A three-phase motor for model aircraft has a stator core 20 mm high, built of identical sheets; 300 cores are needed a year. Measured from the axis, the core sits on a 55.96 mm diameter with a half-round groove of 3 mm radius centred at radius 29, which must take 7.2 N m. It is clamped out to radius 30.5 on one face and 29.5 on the other. The faces of 28 magnet poles turn at radius 53, with a gap field of 1.03 T at its peak, and the field changes at 2,240 Hz. There are 30 coils, each wound by hand with 12 strands of 0.5 mm wire, over an insulating coat of 0.25 mm that also covers the slot walls.

At 2,240 Hz eddy currents dominate the loss, so the sheet is 0.2 mm thick. The strip comes with bonding varnish, which adds about 0.005 mm on each face. 100 sheets would stand 21 mm high, so each core is stacked to 20 mm, not by count, and takes about 95. The 28,500 sheets a year pay for a progressive die. M270-35A is numbered for 0.35 mm, so the thinner strip and its loss must be agreed with the supplier.

The outside diameter of 105 mm leaves a 0.5 mm air gap. Each tooth gathers 1.03 × 2 × 52.5 / 14 = 7.7 T mm of flux per millimetre of height, and a parallel tooth of 4.6 mm, with steel in 95% of its height, carries it at 1.8 T. The yoke behind the slots is 5 mm deep. It needs only half that flux, but it must also be clamped.

The slot mouth is 2.6 mm. The coat leaves 2.1 mm, through which the strands pass a few at a time. The tooth tips widen over the slot to gather flux. Slot corners have a 0.5 mm radius. A tongue of 5.9 mm diameter on the bore fits the groove with 0.1 mm of play.

The model, in CadQuery:

```python
"""Stator lamination."""

from math import cos, radians, tan
import cadquery as cq

TEETH = 30
TOOTH_PITCH = 360 / TEETH
STATOR_D = 105
STATOR_BORE = 56
SHEET_T = 0.2  # for 2,240 Hz: about 240 W of iron loss at full speed
TOOTH_W = 4.6
SLOT_ROOT_R = 33
SLOT_END_R = 50
SHOE_R = 51.3
SLOT_MOUTH = 2.6
SLOT_CORNER = 0.5
KEY_D = 6  # half-round tongue that takes the torque
KEY_R = 29
KEY_PLAY = 0.1


def slot_half_width(r):
    """From the middle of a slot to the tooth's flank."""
    return r * tan(radians(TOOTH_PITCH / 2)) - TOOTH_W / 2 / cos(radians(TOOTH_PITCH / 2))


SLOT_SIDE = [(SLOT_ROOT_R, slot_half_width(SLOT_ROOT_R)), (SLOT_END_R, slot_half_width(SLOT_END_R)), (SHOE_R, SLOT_MOUTH / 2), (STATOR_D / 2 + 1, SLOT_MOUTH / 2)]
SLOT = [(r, -side) for r, side in SLOT_SIDE] + SLOT_SIDE[::-1]


def toothed_disc(outside, bore):
    """The stator's disc, with a tooth along +x."""
    slot = (
        cq.Workplane("XY")
        .polyline(SLOT)
        .close()
        .extrude(SHEET_T)
        .edges("|Z")
        .filter(lambda e: e.Center().x < STATOR_D / 2)
        .fillet(SLOT_CORNER)
        .val()
    )
    return (
        cq.Workplane("XY")
        .circle(outside / 2)
        .circle(bore / 2)
        .extrude(SHEET_T)
        .polarArray(0, TOOTH_PITCH / 2, 360, TEETH)
        .eachpoint(lambda loc: slot.moved(loc), combine="cut")
    )


key = cq.Workplane("XY").center(KEY_R, 0).circle((KEY_D - KEY_PLAY) / 2).extrude(SHEET_T)
lamination = toothed_disc(STATOR_D, STATOR_BORE).union(key)

result = lamination
```
